The nylon palm of a mechanical hand has two ribs against which the fingers press what they hold, and their bare faces are too slippery for a 1.5 kg object held upright. Each rib's face is flat and 5.5 mm wide, one 63 mm long and the other 35 mm, and the same facing should serve both, in dry rooms. The four fingers together press with about 50 N; with two facings to a hand, 40 are needed a year.

What is missing is friction, and rubber glued to the nylon supplies it. The facing is cut from 1.5 mm sheet. That is enough to give a little under an object without making the rib much taller.

The shorter rib sets the length: 35 mm covers it fully, and on the longer one the same strip goes where the object lies. The width is 5 mm, so 0.25 mm of nylon shows on each side and no rubber edge overhangs to be peeled off. The corners have a 2 mm radius for the same reason.

If the two strips took the whole 50 N, the pressure would be 50/(2 × 172) = 0.15 MPa, which is mild for solid rubber.

The model, in CadQuery:

```python
"""Rib pad."""

import cadquery as cq

GRIP_PAD_T = 1.5
RIB_PAD = (35, 5)


def rubber_pad(size):
    return cq.Workplane("XY").box(*size, GRIP_PAD_T, centered=(True, True, False)).edges("|Z").fillet(2)


result = rubber_pad(RIB_PAD)
```
